- Encloses the right-angle drive of a dredging auger; sludge flows past outside.
- Datum: crossing of auger axis (x) and upright input axis (z); y rearward.
- Bevel wheel: 131 mm across, entering sideways on its shaft.
- End covers: faces at x ±52, spigots 134 × 10, flanges 160, six M6 on a 148 circle.
- Input cartridge from above: 72 mm, down to z 72. Its four M8 screws at x ±42, y ±18 also hang the box under a roof at z 135.
- Filler cover: 88 × 58 on a front face at y −44, centre z 96, M6 at 72 × 44.
- Also M10 × 1 at x 52, z 98; M16 × 1.5 for a compensator, rising 30 degrees rearward; M16 × 1.5 drain below.
- A trough passes below and behind at radius 107.
- 500 N·m peak; oil 0.3 bar over the water.
- 60 a year.

The shape is a round drum with a square neck, closed against oil and grit. Cast iron suits it: stiff round the gears, easy to bore, and at 60 a year worth one pattern and one core. The pattern parts at x = 0, with 1.5 degrees of draft each way and 2.5 mm of stock on the side faces.

The 134 bore runs straight through, so the wheel enters from either side and both cover seats are bored in line. The drum is 164 across at its middle, which leaves 15 mm of wall and 25 mm to the trough. The neck is 104 wide, with 8 mm of wall in front of the 72 bore.

Peak torque tries to tip the box off the roof. About the neck's edge, the two farther M8 screws take about 3.4 kN each, well within their strength. The filler hole has a recess for an O-ring. Four spare M6 holes are tapped in the front.

The model, in CadQuery:

```python
"""Gearbox housing."""

import math
import cadquery as cq


def polar(r, angle):
    return r * math.cos(math.radians(angle)), r * math.sin(math.radians(angle))


def ring(pcd, count, first=0):
    return [polar(pcd / 2, first + 360 * k / count) for k in range(count)]


def row(pitch, count):
    return [pitch * (k - (count - 1) / 2) for k in range(count)]


def grid(pitch_x, pitch_y, count_x=2, count_y=2):
    return [(x, y) for x in row(pitch_x, count_x) for y in row(pitch_y, count_y)]


def level(z, way=1):
    """A face at height z that looks up, or down for way = -1."""
    return cq.Plane((0, 0, z), (1, 0, 0), (0, 0, way))


def flank(x, way=1):
    """A face at x that looks right, or left for way = -1; its own x runs along y."""
    return cq.Plane((x, 0, 0), (0, 1, 0), (way, 0, 0))


def slant(point, angle):
    """A face through (y, z) that runs across the robot and looks along that angle in the side view."""
    return cq.Plane((0, *point), (1, 0, 0), (0, *polar(1, angle)))


class Thread:
    def __init__(self, d, pitch, core):
        self.d, self.pitch, self.core = d, pitch, core


class Holes:
    def __init__(self, face, points, size, depth, kind="through"):
        self.face, self.points, self.size, self.depth, self.kind = face, points, size, depth, kind


M6, M8 = Thread(6, 1, 5), Thread(8, 1.25, 6.8)
M10F = Thread(10, 1, 9)
M16F = Thread(16, 1.5, 14.5)
TAP_RUN_OUT = 3  # pitches of core hole under a blind thread
DRILL_POINT = 0.3  # length of a 118 degree point, as a part of the diameter
SIDES = (-1, 1)  # left, right
O_SEAT_DEPTH = 2.3
PLUG_L = 8
ROOF_Z = 135
GEARBOX_D, GEARBOX_X, GEARBOX_BORE, NECK_Y, CAST_STOCK = 162, 52, 134, 44, 2.5
COVER_PCD = 148
COVER_TAPS = [Holes(flank(s * GEARBOX_X, s), ring(COVER_PCD, 6), M6, 14, "blind") for s in SIDES]
OIL_DRAIN_TAP = Holes(slant(polar(GEARBOX_D / 2 + 1, -90), -90), [(0, 0)], M16F, 16)
COMPENSATOR_ANGLE, COMPENSATOR_RISE = 30, 12  # behind the neck the roof slopes down, and the compensator lies under that slope
COMPENSATOR_TAP = Holes(slant(polar(GEARBOX_D / 2 + 1, COMPENSATOR_ANGLE), COMPENSATOR_ANGLE), [(0, -COMPENSATOR_RISE)], M16F, 20)
SPARE_TAPS = [Holes(slant(polar(GEARBOX_D / 2 + 1, angle), angle), grid(88, 0, 2, 1), M6, 8, "blind") for angle in (136, 195)]  # four spare mounting holes in the front
SPARE_CSK_D = 13
GLAND_D = 72
GLAND_SCREWS = grid(84, 36)
NECK_TAPS = Holes(level(ROOF_Z), GLAND_SCREWS, M8, 16, "blind")
FILLER_Z = 96
FILLER_H = 58
FILLER_D = 12
FILLER_SCREWS = grid(72, 44)
FILLER_FACE = slant((-NECK_Y, FILLER_Z), 180)
FILLER_TAPS = Holes(FILLER_FACE, FILLER_SCREWS, M6, 12, "blind")
FILLER_RISE = 2
PORT_RING_D = 22
FILLER_WAY = Holes(FILLER_FACE, [(0, FILLER_RISE)], FILLER_D, NECK_Y - 30)
FILLER_SEAT = Holes(FILLER_FACE, FILLER_WAY.points, PORT_RING_D, O_SEAT_DEPTH, "flat")
BLEED_D = 6
CHARGING_TAP = Holes(flank(GEARBOX_X), [(0, FILLER_Z + FILLER_RISE)], M10F, PLUG_L, "blind")
CHARGING_WAY = Holes(CHARGING_TAP.face, CHARGING_TAP.points, BLEED_D, GEARBOX_X - GLAND_D / 2 + 1)


def sink(body, holes, profile):
    """Cuts a turned shape, given as (radius, height) points from the face down, at each of the holes."""
    tool = cq.Workplane("XZ").polyline([(0, 0), *profile]).close().revolve(360, (0, 0), (0, 1)).val()
    tools = cq.Workplane(holes.face).pushPoints(holes.points).eachpoint(lambda loc: tool.moved(loc), True)
    return body.cut(tools)


def drill(body, *tables):
    for holes in tables:
        size, depth = holes.size, holes.depth
        r = (size.d if isinstance(size, Thread) else size) / 2
        profile = [(r, 0), (r, -depth)]
        if holes.kind == "blind":
            core, floor = size.core / 2, depth + TAP_RUN_OUT * size.pitch
            profile += [(core, -depth), (core, -floor), (0, -floor - size.core * DRILL_POINT)]
        else:
            profile += [(0, -depth)]
        body = sink(body, holes, profile)
    return body


def countersink(body, taps, d):
    h = (d - taps.size.d) / 2
    return sink(body, taps, [(d / 2, 0), (taps.size.d / 2, -h), (0, -h)])


def gearbox_body():
    """The outside as cast, parted at x = 0."""
    half, top = NECK_Y + CAST_STOCK + 1, ROOF_Z + CAST_STOCK + 1
    r, corner, blend = GEARBOX_D / 2 + 1, 5, 15
    # the blend between neck and barrel touches the neck at blend_z and the barrel at (foot_y, foot_z)
    blend_z = math.sqrt((r + blend) ** 2 - (half + blend) ** 2)
    foot_y, foot_z = (half + blend) * r / (r + blend), blend_z * r / (r + blend)
    return (
        cq.Workplane("YZ")
        .moveTo(half - corner, top)
        .lineTo(corner - half, top)
        .tangentArcPoint((-half, top - corner), relative=False)
        .lineTo(-half, blend_z)
        .tangentArcPoint((-foot_y, foot_z), relative=False)
        .tangentArcPoint((foot_y, foot_z), relative=False)
        .tangentArcPoint((half, blend_z), relative=False)
        .lineTo(half, top - corner)
        .tangentArcPoint((half - corner, top), relative=False)
        .close()
        .extrude(GEARBOX_X + CAST_STOCK, taper=1.5)
        .mirror("YZ", union=True)
    )


housing = (
    gearbox_body()
    .intersect(cq.Workplane("XY").box(2 * GEARBOX_X, 2 * GEARBOX_D, 2 * ROOF_Z))
    .cut(
        cq.Workplane("XY", origin=(0, -NECK_Y - 20, FILLER_Z - FILLER_H / 2 - 1))
        .box(2 * GEARBOX_D, 20, ROOF_Z, centered=(True, False, False))
    )
    .cut(cq.Workplane("YZ", origin=(-GEARBOX_X, 0, 0)).circle(GEARBOX_BORE / 2).extrude(2 * GEARBOX_X))
    .cut(cq.Workplane("XY").circle(GLAND_D / 2).extrude(ROOF_Z))
)
for d in (GLAND_D, GEARBOX_BORE):
    housing = housing.edges("%CIRCLE").filter(lambda e: abs(2 * e.radius() - d) < 0.001).chamfer(1)
housing = drill(housing, *COVER_TAPS, NECK_TAPS, FILLER_TAPS, FILLER_WAY, FILLER_SEAT, OIL_DRAIN_TAP, COMPENSATOR_TAP, CHARGING_TAP, CHARGING_WAY, *SPARE_TAPS)
for taps in SPARE_TAPS:
    housing = countersink(housing, taps, SPARE_CSK_D)

result = housing
```
